Job: take the last contact between piston and end cap in an air cylinder, without a knock. An air cushion has already slowed the 5 kg load. Afterwards the piston may stand against the cap with 1,005 N.

The part sits in a round recess in the piston's face, 30 mm across and 2 mm deep. Heights are from the recess floor. Through its middle passes a spear, 18 mm across up to 1.5 mm, then 20 mm. The spear is fitted after the bumper. At the end of the stroke the cap's flat face is at 3.5 mm. That face has a 24 mm central opening, and a 1.6 mm air hole 15.6 mm from the axis, which must stay free.

On the return stroke, air from that opening must reach the whole 40 mm piston at once. Oil-free air, -10 to 50 °C. Two per cylinder, 40,000 a year.

A ring of TPU, injection moulded: it is elastic, resists wear and comes out of the mould finished.

The ring is 3.5 mm high, so 1.5 mm stands proud of the piston. At 30.2 mm outside it is pressed into the 30 mm recess. An inner lip, 1.5 mm thick, reaches under the spear's 20 mm shoulder, which overlaps it by about 0.9 mm. The bumper therefore cannot be pulled out even if the press fit relaxes. Above the lip the hole widens to clear the spear.

The outside narrows to 29 mm at the top, so the contact face ends short of the cap's air hole.

Four notches, 4 mm wide and 1 mm deep, cross the top. Without them the ring would seal against the cap, and air would at first press mainly inside the 24 mm opening.

Between 24 and 29 mm, less the notches, 168 mm² touch the cap, at 1,005 / 168 = 6 MPa.

CAD program (FreeCAD, mm):

```python
"""Bumper."""

import FreeCAD as App
import Part
from FreeCAD import Vector

BUMPER = 30
BUMPER_SUNK = 2
BUMPER_H = 3.5
SPEAR = 20
SPEAR_NECK = 18
LIP = 1.5


def spin(line):
    """Revolves a ring's section of (diameter, z) points."""
    points = [Vector(d / 2, 0, z) for d, z in line]
    section = Part.Face(Part.makePolygon(points + points[:1]))
    return section.revolve(Vector(0, 0, 0), Vector(0, 0, 1), 360)


bumper = spin([(SPEAR_NECK + 0.2, 0), (BUMPER + 0.2, 0), (BUMPER + 0.1, BUMPER_SUNK), (BUMPER - 1, BUMPER_H), (SPEAR + 1, BUMPER_H),
               (SPEAR + 0.6, LIP), (SPEAR_NECK + 0.3, LIP)])  # the spear's shoulder traps its inner lip

# notches let air past it at the start of a stroke
notch = Part.makeBox(BUMPER / 2, 4, 2, Vector(BUMPER / 4, -2, BUMPER_H - 1))
for i in range(4):
    bumper = bumper.cut(notch.rotated(Vector(0, 0, 0), Vector(0, 0, 1), i * 90))

result = bumper
Part.show(result)
```
